Each housing holds one plastic liner on a gantry's round track and carries a corner of the carriage. Origin: the track's centre at the housing's mid-length; x along the track, y away from the belt, z up.

- Liner: 26 mm long, 11.95 mm outside, with 12.8 mm rims 2 mm wide at its ends and a 1.4 mm bead along its back. It snaps in. Its mouth is 82° wide and points down, leaning 31° toward the belt.
- The rail's side face drops from the track at y = 0; the rail lies on the belt side of it.
- Carriage plate: underside at z = 9, M6 screws at x = ±6.5, y = 10, and a keyway 4.08 mm wide, 21 mm long across the track and 1.5 mm deep, centred at y = 5.
- One of these two screws fixes the housing to the plate, the other holds what the carriage carries: the gantry's bridge on a base axis, the user's tool on the cross axis.
- An inductive switch looks up at the underside at y = 5 and needs plain metal there.
- Load: 70 N down or 30 N up. It also meets the end stop at 50 mm/s.
- Quantity: 4,000 a year.

A drafted block with a cored bore, a key and two threads, 4,000 times a year, suits zinc die casting. Zinc also gives the inductive switch a metal target.

The die parts at the track's centre, and a slide from each end forms the bore. The slides leave it tapered from 11.7 mm, so it is bored to 12 mm afterwards. At each end a wider recess of about 13 mm lets the liner's rims spring out behind the bore, and a groove takes the bead so the liner cannot turn.

Below the track the inner side is cut away to y = 1, which leaves 1 mm to the rail's side. The liner still wraps the track and holds it against lift.

The top key is 4 x 19 mm and 1.2 mm high, so it stays clear of the keyway's floor. Both M6 holes go right through. A pocket between them thins the heavy outer side, and it sits far enough out to leave a plain strip over the switch.

The part in CadQuery (millimetres):

```python
"""Bearing housing."""

import math
import cadquery as cq

EDGE = 0.5  # edge break and lead-in
TRACK_Y = 20
PLATE_W = 73
TOOL_Y = 30
HOUSING_L, HOUSING_PITCH, HOUSING_TOP, HOUSING_BOTTOM, HOUSING_IN, HOUSING_R = 26, 13, 9, 7.5, 7.8, 1
HOUSING_DRAFT, HOUSING_POCKET, HOUSING_POCKET_Y = 1, (4.4, 7, 13), 11  # the pocket in its underside
LIP_Y, LIP_Z = 1, 1.8  # the housing's mouth, from the track's centre
SEAT_D, SEAT_END_D, FLOAT = 12, 13, 0.2  # the right base axis' carriage floats by this much each way
SEAT_DRAFT = 1.5
KEY_W, KEY_L, KEY_H, KEY_Y, KEY_R = 4, 19, 1.2, 5, 1.2  # on each housing's top, across the rail
LINER_D = 11.95
LINER_RIM = 2
KEY_GROOVE = 1.7
LINER_LEAN = 31
HOUSING_HOLES = [(side * HOUSING_PITCH / 2, TOOL_Y - TRACK_Y) for side in (-1, 1)]


def rounded_rect(width, height, radius):
    return cq.Sketch().rect(width, height).vertices().fillet(radius)


def housing_casting():
    """Fixed and floating housings are cut from this casting. The track's axis is x; +y points away from the belt. The die parts at the track's centre."""
    outside = PLATE_W / 2 - TRACK_Y
    outline = rounded_rect(HOUSING_L, outside + HOUSING_IN, HOUSING_R)
    upper, lower = (
        cq.Workplane(cq.Plane((0, (outside - HOUSING_IN) / 2, 0), (1, 0, 0), (0, 0, up)))
        .placeSketch(outline)
        .extrude(height, taper=HOUSING_DRAFT)
        for up, height in ((1, HOUSING_TOP), (-1, HOUSING_BOTTOM))
    )
    key = (
        cq.Workplane("XY", origin=(0, KEY_Y, HOUSING_TOP))
        .placeSketch(rounded_rect(KEY_W, KEY_L, KEY_R))
        .extrude(KEY_H, taper=3 * HOUSING_DRAFT)
        .faces(">Z")
        .edges()
        .chamfer(EDGE)
    )
    mouth = (
        cq.Workplane("XY", origin=(0, LIP_Y - HOUSING_L, -HOUSING_BOTTOM))
        .rect(2 * HOUSING_L, 2 * HOUSING_L)
        .extrude(HOUSING_BOTTOM - LIP_Z, taper=2 * HOUSING_DRAFT)
    )
    pocket = (
        cq.Workplane("XY", origin=(0, HOUSING_POCKET_Y, -HOUSING_BOTTOM))
        .placeSketch(rounded_rect(*HOUSING_POCKET[:2], 1.5))
        .extrude(HOUSING_POCKET[2], taper=2 * HOUSING_DRAFT)
    )
    return upper.union(lower).union(key).cut(mouth).cut(pocket).cut(housing_cores())


def housing_cores():
    """What the slides form from both ends: the groove for the liner's key and the room for its rim, these two with the float."""
    lean, spread = math.radians(LINER_LEAN), HOUSING_L * math.tan(math.radians(SEAT_DRAFT))
    end = cq.Workplane("YZ", origin=(-HOUSING_L / 2, 0, 0))
    groove_w, rim_d = KEY_GROOVE + spread, SEAT_END_D + 0.1
    groove = (
        end.center(LINER_D / 2 * math.sin(lean), LINER_D / 2 * math.cos(lean))
        .slot2D(2 * FLOAT + groove_w, groove_w)
        .extrude(HOUSING_L / 2, taper=SEAT_DRAFT)
    )
    rim = end.slot2D(2 * FLOAT + rim_d, rim_d).extrude(LINER_RIM + 0.1, taper=SEAT_DRAFT)
    return groove.union(rim).mirror("YZ", union=True)


seat = cq.Workplane("YZ").circle(SEAT_D / 2).extrude(HOUSING_L, both=True)
holes = cq.Workplane("XY").pushPoints(HOUSING_HOLES).circle(3).extrude(HOUSING_L, both=True)

result = housing_casting().cut(seat).cut(holes)
```
